Closes the water tank of a robot that works at any angle on a window pane. Datum: the filler's axis and the mouth of the tank's neck, z = 0, up positive.

- The neck's mouth is a lip 1.6 mm deep with a 17.2 mm bore; below it the bore is 19 mm. The neck is 22 mm across outside.
- Air must enter as the tank empties, through a bought duckbill valve 4 mm across and 6 mm long, with its top at z = 2.8. No water may leave.
- The cap must stay on the robot when open. The deck has a 2.2 mm hole 15 mm from the axis, and its underside there is at about z = −3.5. Under the hole there is room down to the tank's lid, at about z = −15.
- It is opened by wet fingers, without tools, from the side opposite that hole.
- Outdoors, in sun and water. 30,000 a year.

Sealing, snapping in, venting and the tether can all be one soft piece, so I press it in silicone, which stands sun and water and lets the beads strip out of the mould.

The plug is 17.6 mm across, 0.2 mm a side larger than the lip, and that squeeze is the seal. A bead of 18.7 mm snaps under the lip, and a shoulder rests on the mouth. The plug is hollow, with walls of about 2 mm, so that it gives as it goes in. In its middle a socket with a 3.8 mm bore grips the valve, under a 1.3 mm vent.

A tab 13 mm wide reaches 19.8 mm from the axis for the fingers. Opposite, a pointed ear carries a 2 mm tether that slides in the deck's hole until its 3 mm bead stops it. That allows about 7 mm of lift, and the plug is clear of the mouth after 4.6.

The model, in build123d:

```python
"""Filler cap. The filler's axis is z, and the mouth of the tank's neck, the brief's z = 0, is at z = 73.6 here."""

from functools import cache
from math import radians, tan
from build123d import *

FILLER_R = 12.9
FILLER_TOP = 78
TAB_W = 13
TAB_END = 19.8
TETHER_AT = -15
TETHER_D = 2
TANK_NECK_R = 11
NECK_LIP_R = 8.6
NECK_LIP_Z = (72, 73.6)
VALVE_D, VALVE_L, VALVE_Z = 4, 6, FILLER_TOP - 1.6


def outline(corners, plane=Plane.XY):
    """A polygon; a third number rounds that corner."""
    with BuildSketch(plane) as sketch:
        turn = sum(a[0] * b[1] - a[1] * b[0] for a, b in zip(corners, [*corners[1:], corners[0]]))
        Polygon(*[c[:2] for c in (corners if turn > 0 else corners[::-1])], align=None)
        for x, y, radius in (c for c in corners if len(c) == 3):
            fillet(sketch.vertices().sort_by_distance((x, y))[0], radius)
    return sketch.sketch


def section(*corners):
    """Half a section (radius, z) to revolve."""
    return outline(corners, Plane.XZ)


def pins(places, root, tip, d, draft=1):
    """Round bosses or cored holes from z = root to their free end at z = tip, which is d across."""
    length, planes = abs(tip - root), [Plane((x, y, root), z_dir=(0, 0, tip - root)) for x, y in places]
    if not draft:
        return [Solid.make_cylinder(d / 2, length, plane) for plane in planes]
    return [Solid.make_cone(d / 2 + length * tan(radians(draft)), d / 2, length, plane) for plane in planes]


@cache
def make_filler_cap():
    plug_r, bead_r, (lip_low, mouth), under = NECK_LIP_R + 0.2, NECK_LIP_R + 0.75, NECK_LIP_Z, FILLER_TOP - 1.4
    with BuildPart() as cap:
        # the lid with its pointed ear, and a step lower the tab by which it is pulled
        with BuildSketch(Plane.XY.offset(under)) as lid:
            Circle(FILLER_R)
            add(outline([(TETHER_AT + 5, 3.8), (TETHER_AT - 4.8, 0, 1.7), (TETHER_AT + 5, -3.8)]))
            fillet([v for v in lid.vertices() if -FILLER_R - 0.1 < v.X < -1], 4)
        extrude(amount=FILLER_TOP - under)
        fillet(cap.faces().sort_by(Axis.Z)[-1].edges(), 0.4)
        with BuildSketch(Plane.XY.offset(under - 0.6)) as tab:
            Circle(FILLER_R - 0.1)
            add(outline([(0, -TAB_W / 2), (TAB_END, -TAB_W / 2, 2), (TAB_END, TAB_W / 2, 2), (0, TAB_W / 2)]))
            fillet([v for v in tab.vertices() if 1 < v.X < FILLER_R], 3)
        extrude(amount=1.2)
        # the plug is squeezed in the lip of the tank's neck, and its bead snaps under that lip
        revolve(section((0, under), (TANK_NECK_R - 0.5, under), (TANK_NECK_R - 0.5, mouth), (plug_r, mouth), (plug_r, lip_low), (bead_r, lip_low), (bead_r, lip_low - 0.8),
                        (plug_r - 0.6, lip_low - 3), (0, lip_low - 3)), Axis.Z)
        add(pins([(0, 0)], lip_low - 3, VALVE_Z, 2 * plug_r - 4), mode=Mode.SUBTRACT)
        # the vent, over a socket for its valve; the vent is 1.3 across
        add(pins([(0, 0)], VALVE_Z, VALVE_Z - VALVE_L / 2, VALVE_D + 3))
        add(pins([(0, 0)], VALVE_Z - VALVE_L, VALVE_Z, VALVE_D - 0.2, 0) + pins([(0, 0)], VALVE_Z, FILLER_TOP, 1.3, 0), mode=Mode.SUBTRACT)
        # the tether slides in a hole of the deck, until its bead stops it
        with Locations((TETHER_AT, 0)):
            add(Solid.revolve(section((0, under), (TETHER_D / 2, under), (TETHER_D / 2, 63), (TETHER_D / 2 + 0.5, 63), (0.6, 60.8), (0, 60.8)).face(), 360, Axis.Z))
    return cap.part


result = make_filler_cap()
```
